Two of a quadcopter's four rotors turn anticlockwise, seen from above, and each needs a 2.5-inch propeller that gives about 1.1 N at 32,500 rpm and survives 40,000 rpm in a dive. It stands on a flat motor top, where a 1.5 mm shaft rises 3.6 mm in the middle and two M2 threads lie 5 mm apart; 7 mm screws should enter them by 2 mm. The nearest fixed obstacle is 33 mm from the axis, and blades often hit grass and branches. The need is 40,000 a year.

A blade that strikes something should bend before it breaks, so I mould it in nylon, which also flows into thin sections. Three blades sweep 63.4 mm and pass the obstacle by 1.3 mm. From 14 mm outward the pitch is 48 mm, an advance of 26 m/s at 32,500 rpm.

Blades thin from about 1.6 mm at the hub to 0.6 mm at the tip, with a rounded nose and a trailing edge of 0.2 mm. At 40,000 rpm a blade of 0.25 g, centred 14 mm out, pulls with about 60 N. Over the root's 14 mm² that is about 4 MPa.

The hub is 5 mm high, so the screws enter by the 2 mm asked. Its bore is 3.8 mm deep and closed on top, which clears the shaft by 0.2 mm. Two pockets beneath take out thick plastic. It draws along the axis from a mould in two halves, with 1° of draft on the hub. If the hub widened all the way down to its base, its wall under the blades, which the lower half shapes, would be an undercut of up to 0.07 mm. So there the wall narrows by 1° toward the base. The line where the halves meet runs from each blade's leading edge down to the base, and up again to the next blade's trailing edge. Along it the wall under the blade stands out by up to 0.14 mm, as a ledge that faces up and draws from the upper half.

The model, in build123d:

```python
"""Anticlockwise propeller."""

import functools
import math
from build123d import *

M2_CLEAR = 2.2
SHAFT_D = 1.5
HUB_D, HUB_H, HUB_EDGE, HUB_BORE, PROP_PITCH_D, DRAFT = 10, 5, 0.5, SHAFT_D, 5, 1.0
HUB_BORE_H = 3.8  # the hub is closed over the shaft
POCKET_D, POCKET_R, POCKET_H = 2.2, 2.9, 3.8  # two pockets under the hub
SKIRT = [(-3.7, 0), (4.1, 0), (3.35, 4.1), (0, 3.1), (-3.4, 1.25)]  # the hub's wall under a blade (y, z); its upper edge is buried in the blade
BLADES, BLADE_ANGLE, CAMBER = 3, -17, 0.04
EDGE_T, NOSE_L, TAPER_L = 0.2, 0.5, 0.8  # the tips and the short taper are as thin as the melt allows
BLADE = [(3.4, 3.0, 3.8, -3.0, 1.4, 1.8), (6, 4.5, 5.5, -5.1, 0.8, 1.5), (8.5, 5.4, 6.7, -6.4, 0.5, 1.2), (11, 5.5, 7.2, -5.9, 0.6, 1.0),
         (14, 5.0, 6.7, -4.8, 1.5, 0.85), (18, 3.9, 6.1, -4.4, 2.6, 0.75), (22, 2.4, 5.6, -5.1, 3.0, 0.7), (26, 0.2, 4.8, -6.3, 2.9, 0.65),
         (28.8, -2.3, 4.0, -7.2, 2.7, 0.6), (30.7, -5.8, 3.0, -7.9, 2.5, 0.6)]
ON_BASE = (Align.CENTER, Align.CENTER, Align.MIN)


def mean_line(station, share):
    """The point of a blade's mean line at that share of the chord from the leading edge."""
    x, y0, z0, y1, z1, _ = station
    return Vector(x, y0 + (y1 - y0) * share, z0 + (z1 - z0) * share + 4 * CAMBER * (y0 - y1) * share * (1 - share))


def blade_side(station, way):
    """The back (1) or the face (-1) of a blade's section: rounded nose, even wall and tapered trailing edge."""
    _, y0, z0, y1, z1, thick = station
    chord = math.hypot(y0 - y1, z0 - z1)
    upright, nose, taper = thick * chord / (y0 - y1), NOSE_L / chord, 1 - TAPER_L / chord
    form = [(0, EDGE_T), (nose, upright), ((nose + taper) / 2, upright), (taper, upright), (1, EDGE_T)]  # share of the chord, height
    leading, *middle, trailing = [mean_line(station, share) + Vector(0, 0, way * high / 2) for share, high in form]
    wall = Edge.make_spline(middle)
    return [Edge.make_tangent_arc(middle[0], -(wall % 0), leading), wall, Edge.make_line(middle[-1], trailing)]


def aerofoil(station):
    back, face = blade_side(station, 1), blade_side(station, -1)
    return Face(Wire([*back, *face, Edge.make_line(back[0] @ 1, face[0] @ 1), Edge.make_line(back[-1] @ 1, face[-1] @ 1)]))


@functools.cache
def make_anticlockwise_propeller():
    with BuildPart() as blade:
        loft([aerofoil(station) for station in BLADE])
    with BuildPart() as skirt:  # the mould's lower half forms it, so it narrows toward the base
        Cone(HUB_D / 2, HUB_D / 2 + HUB_H * math.tan(math.radians(DRAFT)), HUB_H, align=ON_BASE)
        with BuildSketch(Plane.YZ.offset(HUB_D / 4)):
            Polygon(*SKIRT, align=None)
        extrude(amount=HUB_D / 2, mode=Mode.INTERSECT)
    with BuildPart() as propeller:
        Cone(HUB_D / 2, HUB_D / 2 - HUB_H * math.tan(math.radians(DRAFT)), HUB_H, align=ON_BASE)
        fillet(propeller.edges().sort_by(Axis.Z)[-1], HUB_EDGE)
        with PolarLocations(0, BLADES, start_angle=BLADE_ANGLE):
            add(skirt.part)
            add(blade.part)
        Cylinder(HUB_BORE / 2, HUB_BORE_H, align=ON_BASE, mode=Mode.SUBTRACT)
        with PolarLocations(PROP_PITCH_D / 2, 2):
            Hole(M2_CLEAR / 2)
        with PolarLocations(POCKET_R, 2, start_angle=90):
            Cone(POCKET_D / 2, POCKET_D / 2 - POCKET_H * math.tan(math.radians(DRAFT)), POCKET_H, align=ON_BASE, mode=Mode.SUBTRACT)
    return propeller.part


result = make_anticlockwise_propeller()
```
